A travelling gantry runs on profile rails 45 mm wide and 38 mm high, and this part carries one stretch of such a rail on top of a welded bed tube 360 mm wide. The rail's underside must lie 25 mm above the tube, its M12 screws stand every 105 mm with 19 mm of their length below the rail, and the stretch between the neighbouring seats is 2,310 mm, with the first screw 52.5 mm from its end. A guide block presses with up to about 10 kN, the rail must be straight after the bed has been welded, and 160 are needed a year.

Welding pulls the bed out of line, so the rail's face has to be cut afterwards. I start from a sawn S235 flat, 70 x 30 mm, weld it on, and mill 5 mm off the top to reach the 25 mm level.

The cut stops 22.5 mm from the centre line, half the rail's width. What remains is a shoulder 5 mm high and 12.5 mm wide. The rail is pushed against it while its screws are tightened, so straightness comes from the milling machine and not from the fitter.

Twenty-two M12 threads at 105 mm fill the length exactly, with half a pitch at each end, so the pitch runs on into the next seat. They go through the full 25 mm. The screws use 19 mm, about one and a half diameters, and end 6 mm above the tube. The 70 mm width supports the rail's whole foot beside the shoulder.

The part in CadQuery (millimetres):

```python
"""Rail seat long.

y runs along the rail. z = 0 is the middle of the unmilled 30 mm bar: the tube's top lies at z = -15, the rail's underside at z = 10.
"""

import cadquery as cq

FACING = 5
GUIDE_45_WIDTH, GUIDE_45_SCREW = 45, 12  # profile rail and carriage 45
X_SCREW_PITCH = 105
SEAT_SCREWS = {"long": 22, "short": 19}
SEAT_LENGTH = {bar: count * X_SCREW_PITCH for bar, count in SEAT_SCREWS.items()}
X_RAIL_SEAT = (70, 25)

bar = "long"

width, height = X_RAIL_SEAT
length = SEAT_LENGTH[bar]
raw = height + FACING  # the bar from which the seat is milled
top = height - raw / 2
shoulder = GUIDE_45_WIDTH / 2

# the rail's face, milled into the blank; what stays beside it is a shoulder
track = cq.Workplane("XY", origin=(-width / 2, -length / 2, top)).box(
    width / 2 + shoulder, length, FACING, centered=False
)

result = (
    cq.Workplane("XY")
    .box(width, length, raw)
    .cut(track)
    .copyWorkplane(cq.Workplane("XY", origin=(0, 0, top)))
    .rarray(1, X_SCREW_PITCH, 1, SEAT_SCREWS[bar])
    .hole(GUIDE_45_SCREW)
)
```
